- Closes the back of a robot elbow's gear room round a turning hollow neck, and carries a fixed cable guard.
- Datum: the neck's axis; angles from the left, 90° up.
- Housing: a recess 188 mm in bore with a flat shoulder. An O-ring lies in that shoulder, 165 mm inside with a 2 mm cord. The housing ends 29 mm behind the shoulder.
- Neck: 100 mm across, turning at up to 420°/s. A lip seal of 100 × 110 × 5 mm runs on it.
- Cable guard: a light plastic flange against the rear face, held by M4 screws on a 177 mm circle at -18°, 54°, 126° and 198°. A hose passes at 270°.
- Load: the guard and its leads only; grease without pressure.
- It comes off for service. 120 a year.

With almost no load, the plate is set by its seals. It is a ring turned from 6061 tube, so that the outside, the seal's seat and the face for the O-ring are round and true to each other.

The outside is 187.9 mm, 0.05 mm clear of the recess on each side, which centres the lip seal. The ring is 8 mm thick: 5 mm for the seal's seat, 110 mm in bore, and a 3 mm land behind it. The land's bore is 104 mm, so it stays 2 mm off the turning neck.

Five 4.5 mm holes for M4 screws share the guard's 177 mm circle and lie between its threads, one of them at the top. All the holes lie outside the O-ring, so none needs sealing. The guard's four threads go right through, which gives M4 more than ten turns in aluminium.

CAD program (build123d, mm):

```python
"""J4 seal plate. Z is the neck's axis and points forwards, x points left and y up; the housing's shoulder is at z = 187."""

import math
from build123d import *

TOP = Plane.XY


def polar(radius, angle, about=(0, 0)):
    return about[0] + radius * math.cos(math.radians(angle)), about[1] + radius * math.sin(math.radians(angle))


def ring(diameter, count, start=0, about=(0, 0)):
    return [polar(diameter / 2, start + k * 360 / count, about) for k in range(count)]


LEAD = 0.5
CLEAR = {2.5: 2.9, 3: 3.4, 4: 4.5, 5: 5.5, 6: 6.6, 8: 9, 10: 11, 12: 13.5, 16: 18}
SEAL_PLATE_AT = 187
SEAL_PLATE = (188, 8)
SEAL_PLATE_CIRCLE = 177
SEAL_PLATE_HOLES = ring(SEAL_PLATE_CIRCLE, 5, 18)
GUARD_TUBE_HOLES = ring(SEAL_PLATE_CIRCLE, 5, -18)[:4]
WRIST_SEAL = (100, 110, 5)
HOLE_TABLE = []  # every machined hole of the pieces built so far: kind, places, sizes


def on(plane, points, height=0):
    """Places on a face that looks along the plane's normal."""
    return [plane.location * Pos(u, v, height) for u, v in points]


def under(plane, points, height=0):
    """Places on a face that looks the other way."""
    return [place * Rot(180, 0, 0) for place in on(plane, points, height)]


def corners(profile):
    """The corners (radius, z) of a turned profile that is given as (diameter, z) or (diameter, z, chamfer)."""
    points, out = [Vector(p[0] / 2, p[1]) for p in profile], []
    for k, (given, point) in enumerate(zip(profile, points)):
        near = (points[k - 1], points[(k + 1) % len(points)])
        out += [point + (other - point).normalized() * given[2] for other in near] if len(given) > 2 else [point]
    return [(round(p.X, 4), round(p.Y, 4)) for p in out]


def shape(points, plane=TOP, radius=0):
    """A sketch through the points, its corners rounded."""
    with BuildSketch(plane) as sketch:
        area = sum(a[0] * b[1] - a[1] * b[0] for a, b in zip(points, [*points[1:], points[0]]))
        Polygon(*(points if area > 0 else points[::-1]), align=None)
        if radius:
            fillet(sketch.vertices(), radius)
    return sketch.sketch


def half_section(profile, radius=0):
    """The sketch that a turned profile is revolved from; radius rounds the corners that lie off the axis."""
    with BuildSketch(Plane.XZ) as sketch:
        add(shape(corners(profile)))
        if radius:
            fillet([v for v in sketch.vertices() if v.X > 0], radius)
    return sketch.sketch


def sink(kind, places, profile, **sizes):
    """Cuts a round profile into the piece at each place."""
    HOLE_TABLE.append(dict(kind=kind, places=places, **sizes))
    tool = Solid.revolve(half_section(profile).face(), 360, Axis.Z)
    with Locations(*places):
        add(tool, mode=Mode.SUBTRACT)


def drilled(places, d, depth, kind="drill"):
    """Through holes; kind "tap" threads them."""
    sink(kind, places, [(0, 0), (d, 0), (d, -depth), (0, -depth)], d=d, depth=depth, through=True)


SEAL_PLATE_BACK = SEAL_PLATE_AT - SEAL_PLATE[1]
J4_SEAL_PLATE = [(WRIST_SEAL[1], SEAL_PLATE_BACK, LEAD), (SEAL_PLATE[0] - 0.1, SEAL_PLATE_BACK, LEAD), (SEAL_PLATE[0] - 0.1, SEAL_PLATE_AT, LEAD), (104, SEAL_PLATE_AT, LEAD),
                 (104, SEAL_PLATE_BACK + WRIST_SEAL[2]), (WRIST_SEAL[1], SEAL_PLATE_BACK + WRIST_SEAL[2])]

with BuildPart() as plate:
    revolve(half_section(J4_SEAL_PLATE), Axis.Z)
    drilled(under(TOP, SEAL_PLATE_HOLES, SEAL_PLATE_BACK), CLEAR[4], SEAL_PLATE[1])
    drilled(under(TOP, GUARD_TUBE_HOLES, SEAL_PLATE_BACK), 4, SEAL_PLATE[1], "tap")

result = plate.part
```
